Chassis tray for a robotic mower, 20,000 a year. Datum: ground under the drive axle's middle, nose to -y, mm.

- Drive units: on x at z 100; flange 64 square at x ±131, bolts at ±25, gearbox 45.
- Cutter drum: (0, -170), sealing face z 100, six fixings on R63 from 30°; a cup of R44 passes down through.
- Caster swivels: (±110, -320); bushes 10 in faces at z 111 and 151.
- Battery: 134 × 69 × 39, from below, at y 67.
- Battery hatch: face z 56.6 under a 2 mm foam gasket; four screws at (±77.5, 40), (±77.5, 94).
- Boards: 152 × 74 at (-9, 67), z 113; 44 × 80 at (-99, -130) and 172 × 38 at (0, -324), z 106.
- Cover mounts, M4: (±148, -262), (±114, 80), z 136.
- Buffers, M6: z 118, R344 about (0, -45), ±15°.
- Switch: 20, rear, x 65, z 117.5.
- Lid: face z 143 over a 4 mm cord.

Loads: 320 N on one wheel at x 175; 700 N on the buffers; 11 kg carried at the tail. Rain and wet grass.

So many fixings at different heights favour one moulding. I choose PA6-GF30: it is stiff, and thread-forming screws hold in it.

The walls are 3.5 mm and the floor 4 mm. The floor lies low, at z 58, round the drives and battery, and steps up to z 96 in front to leave the cutter and casters room. A wheel load of 320 N acts 44 mm outside the drive flange. That is 14 N·m, or about 140 N on each of two bolts 50 mm apart, so the walls get flat pads outside and nut seats inside.

The battery bay opens downward, and its roof keeps the electronics closed off. A collar under the floor guides the cup; at its tightest it is 0.4 mm wider than R44. Brackets outside the sealed wall carry the casters. Cheeks behind each buffer bracket stiffen it and hold the nut. A lip at the tail forms the carrying grip.

Most features draw vertically. The drive bores and the switch hole lie across the draw and need three slides.

CAD program (CadQuery, mm):

```python
"""Tub."""

import cadquery as cq
from math import cos, dist, radians, sin, tan

SIDES = (1, -1)
WALL = 3.5
NOSE_Y = -425
NOSE_R = 380
BODY_Z, BODY_INSET, BODY_LEAN = 85, 7.5, 4
POSTS = [(148, -262), (-148, -262), (114, 80), (-114, 80)]
BUFFER_ANGLE, BUFFER_Z, BUFFER_GAP = 15, 118, 3  # two rubber buffers take a blow on the nose
BUFFER_D = 20
BUFFER_H = 20
BRACKET_T = 4
BUFFER_R = NOSE_R - BODY_INSET - WALL - (BUFFER_Z - BODY_Z) * tan(radians(BODY_LEAN)) - BUFFER_GAP - BUFFER_H
TUB_PLAN = [(92, -348), (92, -296), (130.6, -244), (130.6, 42), (91, 62), (91, 110)]
TUB_WALL, TUB_FLOOR, TUB_R, TUB_BOTTOM, FLOOR_Z, FLANGE_Z, LIP_Z = 3.5, 4, 12, 58, 96, 136, 140
FLOOR_TOP, TUB_STEP, TUB_GATE = FLOOR_Z + TUB_FLOOR, (-58, -44), (20, -30)
GROMMET_WALL = 3
LID_SCREWS = [(side * x, y) for side in SIDES for x, y in ((55, -356), (118, -275), (138.6, -195), (138.6, -120), (138.6, -45), (116, 58.5), (45.5, 118))]
SWITCH_X, SWITCH_Z, SWITCH_D = 65, 117.5, 20  # in the rear wall
GRIP_HALF, GRIP_Y, GRIP_Z = LID_SCREWS[6][0], 133, 108
BAY_Y, BAY_W, BAY_L, BAY_Z = 67, 174, 77, 101
BAY_ROOF = BAY_Z + GROMMET_WALL
HATCH_Z = 56.6
HATCH_SCREWS, BAY_GROMMET = [(side * 77.5, BAY_Y + way * 27) for side in SIDES for way in SIDES], (75, 58)
HATCH_BOSS = 10.5
HATCH_SPIGOT = 6
CLIPS, CLIP_Z = [(-111, -205), (-111, -68), (98, -135)], 122
GUARD_X, GUARD_Y = 126, (-238, -52)
AXLE_Z = 100
DRIVE_X = 131
GEAR_D = 45
CRADLES = (40, 75, 105)  # ribs of the tub under each motor
HOUSING_W = 64
HOUSING_BOLT = 25
CUTTER_Y = -170
DETENTS = 12
CUP_R = 44
CUP_PLAY = 0.4
DRUM_FLANGE_R = 69
DRUM_SCREW_R = 63
GUIDE_Z = 86
POINTER_R, TICK_L = 116, (2.5, 7)  # the ticks grow with the height of cut
CASTERS = [(side * 110, -320) for side in SIDES]
BRACKET_Z = (111, 151)
BUSH_SEAT = 10.04
GROMMET_HOLE = 20
PILOT, SMALL_PILOT = 2.7, 2.25
BOARDS = {
    "main": dict(at=(-15, 64, 113), holes=[(-57.5, -30), (-57.5, 35), (62, 35), (77, -29)]),
    "cutter": dict(at=(-99, -130, 106), holes=[(x, y) for x in (-17, 17) for y in (-35, 35)]),
    "sensor": dict(at=(0, -324, 106), holes=[(x, y) for x in (-52, 52) for y in (-13, 13)]),
}


def rounded_box(at, width, length, radius, z=0):
    """A rectangle with round corners about the point at, ready to extrude."""
    return cq.Workplane("XY", origin=(at[0], at[1], z)).sketch().rect(width, length).vertices().fillet(radius).finalize()


def cones(points, d, z0, z1, draft=1):
    """Pins of diameter d at z0 that narrow by the draft angle toward z1."""
    r, height = d / 2, abs(z1 - z0)
    pin = cq.Solid.makeCone(r, r - height * tan(radians(draft)), height, cq.Vector(0, 0, 0), cq.Vector(0, 0, z1 - z0))
    return cq.Workplane("XY", origin=(0, 0, z0)).pushPoints(points).eachpoint(lambda loc: pin.moved(loc), True)


def pilot_holes(points, d, mouth, floor):
    """Cored holes for thread-forming screws; they have the diameter d at half the screw's grip."""
    return cones(points, d + 0.1, mouth, floor, 0.6)


def boss(at, d, end, root, hole):
    """A screw boss: d across at its free end, growing toward its root, and cored from the end down to the wall."""
    return cones([at], d, end, root, -0.7).cut(pilot_holes([at], hole, end, root + (1.5 if end > root else -1.5)))


def rib(a, b, thick, root, tip):
    """A drafted rib from a to b, which is thick at the height root and ends at tip."""
    plane = cq.Plane(((a[0] + b[0]) / 2, (a[1] + b[1]) / 2, root), (b[0] - a[0], b[1] - a[1], 0), (0, 0, 1))
    return cq.Workplane(plane).rect(dist(a, b), thick).extrude(tip - root, taper=0.6)


def ring_of(radius, count, start=0):
    return [(radius * cos(radians(start + 360 * k / count)), radius * sin(radians(start + 360 * k / count))) for k in range(count)]


def group(*parts):
    """The solids of all the parts on one stack."""
    return cq.Workplane("XY").newObject([solid for part in parts for solid in part.solids().vals()])


def both_sides(*parts):
    half = group(*parts)
    return group(half, half.mirror("YZ"))


CUTTER_AT = (0, CUTTER_Y)
DRUM_HOLES = ring_of(DRUM_SCREW_R, 6, 30)
DRUM_SCREWS = [(x, y + CUTTER_Y) for x, y in DRUM_HOLES]
DRIVE_BOLTS = [(i * HOUSING_BOLT, j * HOUSING_BOLT) for i in SIDES for j in SIDES]
NUT_SEAT_X = TUB_PLAN[2][0] - TUB_WALL


def board_holes(name):
    x, y, _ = BOARDS[name]["at"]
    return [(x + u, y + v) for u, v in BOARDS[name]["holes"]]


def tub_plan(out, z):
    """The tub's outline at its flange, moved outward by out, ready to extrude."""
    points = TUB_PLAN + [(-x, y) for x, y in reversed(TUB_PLAN)]
    wire = cq.Wire.makePolygon([cq.Vector(x, y, z) for x, y in points], close=True)
    wire = wire.fillet2D(TUB_R, wire.Vertices())
    if out:
        wire = wire.offset2D(out)[0]
    return cq.Workplane("XY", origin=(0, 0, z)).add(wire).toPending()


def under_floor(depth):
    """The open space in front, where the cutter and the casters work."""
    shift = 0.7 * depth
    side = [(-400, 40), (-400, FLOOR_Z + depth), (TUB_STEP[0] + shift, FLOOR_Z + depth), (TUB_STEP[1] + shift + 0.37 * (18 + depth), 40)]
    return cq.Workplane("YZ").polyline(side).close().extrude(200, both=True)


def tub_room():
    """The hollow of the tub."""
    room = tub_plan(0.1 - TUB_WALL, FLANGE_Z + 6).extrude(TUB_BOTTOM + TUB_FLOOR - FLANGE_Z - 6, taper=1)
    bay = rounded_box((0, BAY_Y + 20), BAY_W + 6, BAY_L + 46, 11, TUB_BOTTOM).extrude(BAY_ROOF - TUB_BOTTOM, taper=0.7)
    return room.cut(under_floor(TUB_FLOOR)).cut(bay)


def nut_seat(z):
    """How far from the middle the flat seat of a drive unit's nut stands."""
    return NUT_SEAT_X - (FLANGE_Z - z + 6) * tan(radians(1))


def drive_bores():
    """The holes for the drive units and their four bolts each."""
    return both_sides(
        cq.Workplane("YZ", origin=(NUT_SEAT_X - 3, 0, AXLE_Z))
        .circle((GEAR_D + 0.6) / 2)
        .pushPoints(DRIVE_BOLTS)
        .circle(4.4 / 2)
        .extrude(10)
    )


REAR_Y = TUB_PLAN[-1][1]


def at_bracket(part):
    """The part moved to a buffer's seat; the buffer points to -y."""
    return part.translate((0, -BUFFER_R, 0)).rotate((0, 0, 0), (0, 0, 1), BUFFER_ANGLE).translate((0, NOSE_Y + NOSE_R, 0))


def switch_bore(length=10):
    return cq.Workplane("XZ", origin=(SWITCH_X, REAR_Y - 6, SWITCH_Z)).circle(SWITCH_D / 2 + 0.1).extrude(-length)


def buffer_notches():
    """A buffer's stud drops into each of these from above."""
    notch = cq.Workplane("XY", origin=(0, BRACKET_T / 2, FLANGE_Z)).rect(6.8, BRACKET_T + 2).extrude(BUFFER_Z - 3 - FLANGE_Z, taper=0.8)
    return both_sides(at_bracket(notch))


under = FLANGE_Z - TUB_WALL
tub = tub_plan(0, FLANGE_Z).extrude(TUB_BOTTOM - FLANGE_Z, taper=1)
tub = tub.cut(under_floor(0))
tub = tub.union(tub_plan(0, FLANGE_Z).extrude(LIP_Z - FLANGE_Z, taper=1))

flange = (
    tub_plan(5, under)
    .extrude(TUB_WALL)
    .pushPoints(LID_SCREWS)
    .circle(6.5)
    .extrude(TUB_WALL)
    .pushPoints(CASTERS + POSTS)
    .circle(11)
    .extrude(TUB_WALL)
    .union(rounded_box((0, (REAR_Y + GRIP_Y - 4) / 2), 2 * GRIP_HALF + 3.4, GRIP_Y - REAR_Y + 4, 1, under).extrude(TUB_WALL))
)
for side in SIDES:
    for corners in ([(90, -331), (110, -330.5), (120.5, -320), (132, -290), (155, -270), (158.5, -262), (134, -225), (90, -250)], [(90, 50), (133, 45), (124.5, 80), (114, 90.5), (90, 97)]):
        ear = cq.Workplane("XY", origin=(0, 0, under)).polyline([(side * x, y) for x, y in corners]).close().extrude(TUB_WALL)
        flange = flange.union(ear)
tub = tub.union(flange)

# Under the flange: screw bosses, caster brackets, ribs under the post ears, and the pads for the drive units
tub = tub.union(cones(LID_SCREWS, 8, under, under - 10))
tub = tub.union(group(*[cones(CASTERS, 17, root, end, 0.7) for root, end in zip((under, FLANGE_Z), BRACKET_Z)]))
x, y = CASTERS[0]
tub = tub.union(both_sides(*[rib((TUB_PLAN[0][0] - 1.6, y + dy), (x - 6, y + 0.3 * dy), 2.8, under, BRACKET_Z[0] + 2) for dy in (-10, 10)]))
tub = tub.union(
    both_sides(
        rib((129, -243), (150, -253), 2.4, under, under - 12),
        rib((106, -275), (141, -270), 2.4, under, under - 9),
        rib((89, 71), (122, 71), 2.4, under, under - 12),
        rib((89, 89), (116, 89), 2.4, under, under - 12),
    )
)
pad = cq.Workplane("YZ", origin=(DRIVE_X - 3, 0, AXLE_Z + 1)).rect(HOUSING_W + 2, HOUSING_W + 4).extrude(3).edges("|X").fillet(4)
tub = tub.union(both_sides(pad))

# The carrying grip, open below, and the buffers' brackets, whose cheeks keep the nuts from turning
lip = rib((-GRIP_HALF - 1, GRIP_Y - 1.9), (GRIP_HALF + 1, GRIP_Y - 1.9), TUB_WALL, under, GRIP_Z)
lip = lip.faces("<Z").edges("<Y or >Y").fillet(1.2)
tub = tub.union(group(lip, both_sides(rib((GRIP_HALF, REAR_Y - 2), (GRIP_HALF, GRIP_Y - 1.5), 2.8, under, GRIP_Z + 2))))
low, half = BUFFER_Z - BUFFER_D / 2 - 2, BUFFER_D / 2 + 1
bracket = group(
    rib((-half, BRACKET_T / 2), (half, BRACKET_T / 2), BRACKET_T + 0.38, FLANGE_Z, low),
    *[rib((side * 6.75, BRACKET_T / 2), (side * 6.75, 36), 3.2, FLANGE_Z, low + 1) for side in SIDES],
)
tub = tub.union(both_sides(at_bracket(bracket)))

# Under the floor: the collar that guides the cup, the drum's bosses, the finger guards, and a tick for each height of cut
tub = tub.union(cones([CUTTER_AT], 2 * CUP_R + 7, FLOOR_Z, GUIDE_Z))
tub = tub.union(cones(DRUM_SCREWS, 7.5, FLOOR_Z, FLOOR_Z - 9.2))
tub = tub.union(both_sides(rib((GUARD_X, GUARD_Y[0]), (GUARD_X, GUARD_Y[1]), 2.8, FLOOR_Z + 1, TUB_BOTTOM + 2)))
ticks = []
for k in range(DETENTS // 2 + 1):
    length = TICK_L[0] + (TICK_L[1] - TICK_L[0]) * 2 * k / DETENTS
    tick = rib((-POINTER_R, 0), (-POINTER_R - length, 0), 1.6, FLOOR_Z, FLOOR_Z + 0.6)
    ticks.append(tick.rotate((0, 0, 0), (0, 0, 1), 360 * k / DETENTS).translate((0, CUTTER_Y, 0)))
tub = tub.cut(group(*ticks))
tub = tub.union(cones([TUB_GATE], 9, TUB_BOTTOM, HATCH_Z, 10))  # the gate's pad
tub = tub.cut(group(tub_room(), cones([TUB_GATE], 14, TUB_BOTTOM + TUB_FLOOR, HATCH_Z + TUB_FLOOR - 0.4, 45)))

# Inside: ribs, bosses and the nuts' seats
tub = tub.union(
    group(
        *[
            rib((x, y + CUTTER_Y), (x * far, y * far + CUTTER_Y), 2, FLOOR_TOP - 1, FLOOR_TOP + 5)
            for (x, y), far in zip(ring_of(DRUM_FLANGE_R + 2, 8), (1.8, 2, 1.5, 2, 1.8, 1.75, 1.8, 1.75))
        ]
    )
)
motors = cq.Workplane("YZ", origin=(0, 0, AXLE_Z)).circle(GEAR_D / 2 + 0.2).extrude(DRIVE_X, both=True)
tub = tub.union(
    both_sides(
        *[
            rib((x, TUB_STEP[0] + 6), (x, BAY_Y - BAY_L / 2 - 2), 2.8, TUB_BOTTOM + 2, AXLE_Z - 10).cut(motors).cut(under_floor(TUB_FLOOR / 2))
            for x in CRADLES
        ]
    )
)
for name in ("main", "cutter", "sensor"):
    z = BOARDS[name]["at"][2]
    root = BAY_Z + 2 if name == "main" else FLOOR_Z + 2
    tub = tub.union(cones(board_holes(name), 6.5, z, root, -1))
    tub = tub.cut(pilot_holes(board_holes(name), SMALL_PILOT, z, z - 8.6))
tub = tub.union(group(*[boss(at, 7.5, CLIP_Z, FLOOR_Z + 1.5, PILOT) for at in CLIPS]))
tub = tub.union(
    both_sides(
        *[
            cq.Workplane("XY", origin=(nut_seat(AXLE_Z + z), y, AXLE_Z + z - 1)).box(1.5, 10, 12, centered=(False, True, True))
            for y, z in DRIVE_BOLTS
        ]
    )
)
# cheeks that keep the lower nuts from turning
cheeks = [HOUSING_BOLT * side + 4.55 * k for side in SIDES for k in SIDES]
tub = tub.union(both_sides(*[rib((NUT_SEAT_X - 5, y), (NUT_SEAT_X + 0.5, y), 2.2, TUB_BOTTOM + 2, AXLE_Z - HOUSING_BOLT + 3) for y in cheeks]))

# The battery bay, open below
tub = tub.cut(rounded_box((0, BAY_Y), BAY_W, BAY_L, 8.5, TUB_BOTTOM).extrude(BAY_Z - TUB_BOTTOM, taper=0.7))
tub = tub.union(
    group(
        cones(HATCH_SCREWS, HATCH_BOSS, TUB_BOTTOM, BAY_Z + 1, -0.6),
        cones(HATCH_SCREWS, HATCH_SPIGOT, TUB_BOTTOM, HATCH_Z),  # the gasket seals round each spigot
    )
)
tub = tub.cut(cones(HATCH_SCREWS, 6.4, BAY_ROOF, HATCH_Z + 17, 0.7))

# Holes
tub = tub.cut(pilot_holes(HATCH_SCREWS, PILOT, HATCH_Z, HATCH_Z + 14))
tub = tub.cut(pilot_holes(LID_SCREWS, PILOT, FLANGE_Z, FLANGE_Z - 11))
tub = tub.cut(pilot_holes(DRUM_SCREWS, PILOT, FLOOR_TOP, FLOOR_TOP - 10))
tub = tub.cut(cq.Workplane("XY", origin=(0, 0, under)).pushPoints(POSTS).circle(4.4 / 2).extrude(TUB_WALL))
for end, way in zip(BRACKET_Z, SIDES):
    seats = cq.Workplane("XY", origin=(0, 0, end)).pushPoints(CASTERS).circle(BUSH_SEAT / 2).extrude(10 * way)
    tub = tub.cut(group(seats, cones(CASTERS, 9.6, end, sum(BRACKET_Z) / 2, 0.7)))
tub = tub.cut(cones([CUTTER_AT], 2 * (CUP_R + CUP_PLAY), FLOOR_TOP, GUIDE_Z - 1, -0.6))
grommet = cq.Workplane("XY", origin=(*BAY_GROMMET, BAY_Z)).circle(GROMMET_HOLE / 2).extrude(GROMMET_WALL)
tub = tub.cut(group(switch_bore(), grommet, buffer_notches()))
tub = tub.cut(drive_bores())

result = tub
```
